A row of strong magnets lies in a bent stainless tray under the front axle of a hull crawler. This piece closes one end of the tray, so that resin can be poured in, and hangs that end from a leg.

Heights are from the hull, widths from the axle's centre plane. The tray's outside has a floor at 12, flat to ±36.5. Ramps of 35 degrees then rise to upright walls at ±53.6, which end at 45.5. Its outer bend radius is 3. Resin fills it to the brim. Between the tray's end and the leg's flat face there is a space of 3. The leg has M6 countersunk holes at ±20, height 58, and nuts go on from the tray's side. The axle's underside is at 77.5.

Pull toward the hull: 1,700 N at each end. Constant salt water, 200 pieces a year.

The piece has to close the tray, carry its pull and leave the magnets' field alone. Plain steel would short the field and rust, so I use 316, which also welds directly to the tray.

It is a flat laser-cut plate, 2.5 mm thick in the 3 mm space to the leg. A 3 mm plate would leave no play: a tray welded up 0.5 mm too long wouldn't go in between its two legs. The thinner plate gives 1 mm of play over both ends; stainless shims on the screws, between tab and leg, fill what is left. Its lower part follows the tray's outline exactly, so the weld runs along one common edge and nothing hangs below the floor.

Above the brim a tab 60 mm wide rises to 66 mm, 11.5 mm short of the axle. Its two 6.6 mm holes sit at 58 mm, which keeps screws and nuts clear of the resin; the magnet can be taken off without touching the potting. Across the holes, 1,700 N acts on 2.5 × 46.8 mm of metal, or 15 MPa.

The part in CadQuery (millimetres):

```python
"""Nose cheek."""

from math import radians, tan
import cadquery as cq

SIDES = (1, -1)  # front, rear
CLEARANCE = {3: 3.4, 4: 4.5, 5: 5.5, 6: 6.6, 8: 9.0}  # ISO 273 medium
CHEEK_T = 2.5  # in a space of 3; shims between tab and leg fill the rest
SKIN_T = 1
NOSE_GAP, NOSE_YOKE_T, NOSE_SCREW_X, NOSE_SCREW_Z, NOSE_TAB = 12, 5, 20, 58, 10
BLOCK_L = 70
BLOCK_T = 25
GUARD_FLAT, GUARD_R, RAMP_ANGLE, RAMP_RISE = BLOCK_L / 2 + 1.5, 2, 35, 12
NOSE_YOKE_Z = NOSE_GAP + SKIN_T + BLOCK_T
GUARD_TOP = NOSE_YOKE_Z + NOSE_YOKE_T + 2.5
GUARD_HALF = GUARD_FLAT + RAMP_RISE / tan(radians(RAMP_ANGLE))


def tray_face():
    """The outline of the tray: a floor, and a ramp and a wall at the front and at the rear."""
    half = [(GUARD_FLAT, NOSE_GAP), (GUARD_HALF, NOSE_GAP + RAMP_RISE), (GUARD_HALF, GUARD_TOP)]
    return half + [(-x, y) for x, y in reversed(half)]


def make_nose_cheek():
    """Welded to each end of the tray, it makes a tub of it; its tab is screwed to a leg above the resin. Drawn lying flat: x runs forward from the axle's centre plane, y is the height from the hull."""
    tab = NOSE_SCREW_X + NOSE_TAB
    tab_plate = (
        cq.Workplane("XY")
        .center(0, NOSE_SCREW_Z + NOSE_TAB - 2 - 3 * NOSE_TAB / 2)
        .rect(2 * tab, 3 * NOSE_TAB)
        .extrude(CHEEK_T)
        .edges("|Z")
        .fillet(5)
    )
    return (
        cq.Workplane("XY")
        .polyline(tray_face())
        .close()
        .extrude(CHEEK_T)
        .edges("|Z and (not >Y)")
        .fillet(GUARD_R + SKIN_T)
        .union(tab_plate)
        .faces(">Z")
        .workplane(origin=(0, 0, 0))
        .pushPoints([(way * NOSE_SCREW_X, NOSE_SCREW_Z) for way in SIDES])
        .hole(CLEARANCE[6])
    )


result = make_nose_cheek()
```
